- Pushes the rod of an air cylinder that shuts an exhaust brake. Lengths are from the rear cap's inner face.
- The bore is 38.0 mm. At rest the piston starts 1 mm from the cap.
- After 49.2 mm of travel it must stop against a 21 mm collar whose face is at 92 mm.
- A return spring, 34.4 mm outside and 28.4 mm inside, bears on its front with 90 to 221 N and surrounds whatever lies ahead.
- The rod has an M8 end, 12 mm long.
- Seal: a 32.5 x 3 mm O-ring, greased.
- 8 bar behind it, or 0.9 kN; the front is vented.
- 500,000 strokes, 1,500 cylinders a year.

The piston is also the end stop, and that fixes its length: 92 − 1 − 49.2 = 41.8 mm. Only the first 6.8 mm is full width, which leaves room for the spring. The rest is a 27.5 mm hub that fits inside the spring, centres it and meets the collar.

I turn it from 6061 aluminium, which is light and quick to cut. The head is 37.7 mm, so the metal has 0.15 mm to the bore all round.

The O-ring's groove is 3.8 mm wide with a 32.7 mm root. That squeezes the 3 mm ring to 2.65 mm, or 12%, which seals with modest friction. The spring's mean diameter, 31.4 mm, lies inside the root, so its load goes mainly into solid metal and not onto the thin land. The hub is tapped M8, 14 mm deep, for the rod.

CAD program (CadQuery, mm):

```python
"""Piston, with Z toward the rod from its rear face, which rests 1 mm from the cap.

PISTON_AT and POCKET_AT are lengths from the cylinder's rear pivot, 35.5 mm behind the cap's inner face.
"""

from math import cos, dist, radians, sin
import cadquery as cq

SWING = 75
ANCHOR = (-221, 12.5)
CRANK_R = 41
CRANK_ANGLE = 142
CYL_BORE = 38
PISTON_ROOT = 32.7
GROOVE_W = 3.8
LAND = 1.5
PISTON_AT = 36.5
HUB_D = 27.5
POCKET_AT = 136.5
BUFFER_L = 9
STUB_D = 8
STUB_L = 12


def polar(r, angle):
    return r * cos(radians(angle)), r * sin(radians(angle))


PIN_AT = polar(CRANK_R, CRANK_ANGLE)
REACH = dist(ANCHOR, PIN_AT)
STROKE = dist(ANCHOR, polar(CRANK_R, CRANK_ANGLE - SWING)) - REACH
PISTON_L = POCKET_AT - BUFFER_L - STROKE - PISTON_AT  # the hub meets the collar when the brake is shut
PISTON_W = 2 * LAND + GROOVE_W


def turned(points):
    """The solid of a half section (radius, z) about Z."""
    return cq.Workplane("XZ").polyline(points).close().revolve(360, (0, 0, 0), (0, 1, 0))


def drilled(d, depth, thread=0, thread_depth=0):
    """A drilled hole down from z = 0 with its point, tapped if a thread is given."""
    top = [(thread / 2, 0), (thread / 2, -thread_depth), (d / 2, -thread_depth)] if thread else [(d / 2, 0)]
    return turned([(0, 0), *top, (d / 2, -depth), (0, -depth - 0.3 * d)])


def groove(r, root, z, width):
    return [(r, z), (root / 2, z), (root / 2, z + width), (r, z + width)]


PISTON_R = CYL_BORE / 2 - 0.15
PISTON = [(PISTON_R, 0), *groove(PISTON_R, PISTON_ROOT, LAND, GROOVE_W), (PISTON_R, PISTON_W), (HUB_D / 2, PISTON_W), (HUB_D / 2, PISTON_L - 1), (HUB_D / 2 - 1, PISTON_L)]

result = turned([(0, 0), *PISTON, (0, PISTON_L)]).cut(
    drilled(6.8, STUB_L + 6, STUB_D, STUB_L + 2).translate((0, 0, PISTON_L))
)
```
